A server hangs on its rail by studs in keyholes. One keyhole needs a catch, so that the stud can't slide back out until a finger frees it.

Datum: the centre of the keyhole's wide end, x forward, on the rail's mid-height. The stud enters at x 0 and rests at x 9. Its head is 7 mm across and stands 2.5 mm behind the web's inner face, where the catch goes. Two 2 mm rivets are available at x 49 and 59, y 0. An M4 screw may pass through at (25, 1.5). A pull strip runs along the web beyond y −6.2; its tooth reaches y −3.8 between x 55 and 66, and the 3 mm shoulder of its guide rivet stands at (54, −4.6). Behind the web's inner face 3.4 mm is free when the rail slides shut.

With the server locked out, a push of 300 N on it may drive the stud back towards the wide end. Fitting and freeing should each take less than 30 N. The catch must need no care in a dry room for the life of the rail. Quantity: 120,000 a year.

The stud itself can work the catch: its head lifts a leaf spring on entering, slides forward, and the leaf drops round it. A hole in the leaf, 8.4 × 7.4 mm, takes the 7 mm head.

The leaf is riveted ahead of the stud. A push on the server then pulls the leaf straight against its rivets, and it can't buckle. Its weakest section, at a rivet hole, has 3.3 × 0.76 = 2.5 mm², so 300 N gives 120 MPa.

Hard 301 stainless, 0.76 mm thick, needs no plating and is made in a progressive die. A free length of about 42 mm and a lift of 2.5 mm take some 4 N if the leaf were 5.4 mm wide throughout, and 8 N if it were 10.8 mm. It is narrow at the root and wide round the hole, so the force lies between, plus the preload.

A 4° bow and a second bend, of 6.4°, press the leaf on the web at rest. A second bend of only 4.4° would leave the free end 0.02 mm clear of the web, with no preload. With 6.4° the end would spring 1.5 mm past the web's inner face if it could, and the program draws it so, as the leaf is made. Riveted on, it presses with 1 to 3 N, and the lift takes less than 12 N in all. The free end curls away by 27.4° for a fingertip. A 4.5 mm hole lets the M4 screw's shank through. The head lies on the leaf and clamps it, so the screw goes in after the stud is caught and comes out before it is freed. A pan head, 3.1 mm high, would reach 3.9 mm behind the web, where only 3.4 mm is free. The screw must have a button head, 2.2 mm high, which reaches 3.0 mm.

CAD program (OpenSCAD, mm):

```openscad
/*
Chassis catch. It is bowed, so that its free end presses on the rail. A stud lifts it, and drops into its hole at the keyhole's narrow end.

The origin is the rail's: the centre of the keyhole's wide end lies at x -195.5, and the web's inner face at z 8.39, with the catch below it.
The leaf is drawn free: its end lies 1.5 mm past that face, which holds it back once the leaf is riveted on.
*/

$fn = 96;

T = 1.21;
CATCH_T = 0.76;
SPRING_R = 3.8;
ROOT_R = 10;
SMALL_D = 2;
SLIDE_W = 9.6;
INNER_Z = SLIDE_W - T;
KEYHOLES = [-31, -195.5, -423, -509, -586];
KEY_L = 9;
SCREW_HOLES = [[-170.5, 1.5], for (x = [-244, -346.5, -405, -431.5, -469]) [x, 0]];
CATCH_RIVETS = [[-136.5, 0], [-146.5, 0]];

function beside(point, angle, distance) = point + distance * [-sin(angle), cos(angle)];

// One side of a bent sheet, at that distance from its middle line.
function band_side(at, heading, steps, t, side, i = 0) =
    i == len(steps) ? [beside(at, heading, side)] :
    let (
        step = steps[i],
        bent = is_list(step),
        turn = bent ? step[0] : 0,
        radius = bent ? sign(turn) * (step[1] + t / 2) : 0,
        centre = beside(at, heading, radius),
        n = ceil(abs(turn) * $fn / 360),
        end = bent ? beside(centre, heading + turn, -radius) : beside(at, heading - 90, step)
    )
    concat(
        bent
            ? [for (k = [0 : n - 1]) beside(centre, heading + turn * k / n, side - radius)]
            : [beside(at, heading, side)],
        band_side(end, heading + turn, steps, t, side, i + 1)
    );

// Section of a bent sheet along its middle line: a step is a length, or [angle, inside radius].
module band(start, heading, steps, t) {
    left = band_side(start, heading, steps, t, t / 2);
    right = band_side(start, heading, steps, t, -t / 2);
    polygon(concat(left, [for (i = [len(right) - 1 : -1 : 0]) right[i]]));
}

// A strip of that height, bent in the plan view.
module side_bent(start, heading, steps, t, height) {
    translate([0, height / 2, 0])
        rotate([90, 0, 0])
            linear_extrude(height)
                band(start, heading, steps, t);
}

// A face symmetric about the x axis, from its upper corners.
module outline(half, radius) {
    points = concat(half, [for (i = [len(half) - 1 : -1 : 0]) [half[i][0], -half[i][1]]]);
    offset(r = radius)
        offset(r = -2 * radius)
            offset(delta = radius)
                polygon(points);
}

module slot(length, d) {
    hull()
        for (side = [-1, 1])
            translate([side * (length - d) / 2, 0])
                circle(d = d);
}

front = CATCH_RIVETS[0][0] + 3.5;
root = CATCH_RIVETS[1][0] - 3.5;
key = KEYHOLES[1];
rise = 4;
bow = 4;
back = 2.4;
steps = [
    front - root,
    [bow, ROOT_R],
    rise,
    [-bow - back, ROOT_R],
    root - rise - key + 2.4,
    [25 + back, SPRING_R],
    4
];

module leaf() {
    difference() {
        intersection() {
            linear_extrude(10)
                outline([[key - 12, 5.4], [front - 32, 5.4], [front - 24, 2.7], [front, 2.7]], 1);
            side_bent([front, INNER_Z - CATCH_T / 2], 180, steps, CATCH_T, 12);
        }
        linear_extrude(SLIDE_W) {
            for (rivet = CATCH_RIVETS)
                translate(rivet)
                    circle(d = SMALL_D + 0.1);
            translate(SCREW_HOLES[0])
                circle(d = 4.5);
            translate([key + KEY_L - 0.4, 0])
                slot(8.4, 7.4);
        }
    }
}

leaf();
```
